Needed: the base of a portal column that carries a lifting saw on one side. Eighty are made a year. Take the column's axis at floor level as the datum, with x pointing towards the saw.

- Column: box section 250 mm along x, 200 mm across, welded on centrally.
- Floor: concrete. The site crew drills through the part and uses M20 anchors.
- Normal load: 8.5 kN downwards.
- Worst load: a descending saw jams, and the lift tips the column with 4.6 kN m in the x direction.
- A trench edge lies 280 mm to one side across x. Conveyor feet begin 320 mm away along x.

Tipping governs, because the saw hangs to one side, so the anchors stand furthest apart in that direction. The foot is a 420 × 320 mm plate of 20 mm S235, laser cut with its four 22 mm holes. These lie 350 mm apart along x and 250 mm across.

A moment of 4.6 kN m over 350 mm pulls one pair of anchors with 13 kN. They stand 50 mm outside the column's face, so the plate bends with 13 kN × 50 mm / 21,300 mm³ = 31 MPa.

Across x the holes are 25 mm outside the column's face, so each anchor stands off a corner of the column, √(50² + 25²) = 56 mm from it. An M20 nut reaches 17 mm from its centre, which leaves 39 mm for the weld. The holes are 35 mm from every edge, and the corners are rounded to 15 mm. The plate stays 120 mm short of the trench and 110 mm short of the conveyor feet.

The part in build123d (millimetres):

```python
"""Column foot."""

from build123d import *

Z = Vector(0, 0, 1)
SIDES = (-1, 1)
CLEAR = {5: 5.5, 6: 6.6, 8: 9, 10: 11, 12: 13.5, 16: 17.5, 20: 22}
COLUMN_FOOT = (420, 320, 20)
COLUMN_ANCHORS = (350, 250)


def grid(wide, long, x=0, y=0):
    """The corners of a rectangle of holes."""
    return [(x + a * wide / 2, y + b * long / 2) for a in SIDES for b in SIDES]


def plate(outline, thickness, *holes, radius=0):
    """A flat piece on Z = 0. The outline is (wide, long) or a list of corners; holes are (diameter, places)."""
    with BuildPart() as piece:
        with BuildSketch() as flat:
            if isinstance(outline, list):
                Polygon(*outline, align=None)
            else:
                Rectangle(*outline)
            if radius:
                fillet(flat.vertices(), radius)
            for d, places in holes:
                with Locations(*places):
                    Circle(d / 2, mode=Mode.SUBTRACT)
        extrude(amount=thickness, dir=Z)
    return piece.part


result = plate(COLUMN_FOOT[:2], COLUMN_FOOT[2], (CLEAR[20], grid(*COLUMN_ANCHORS)), radius=15)
```
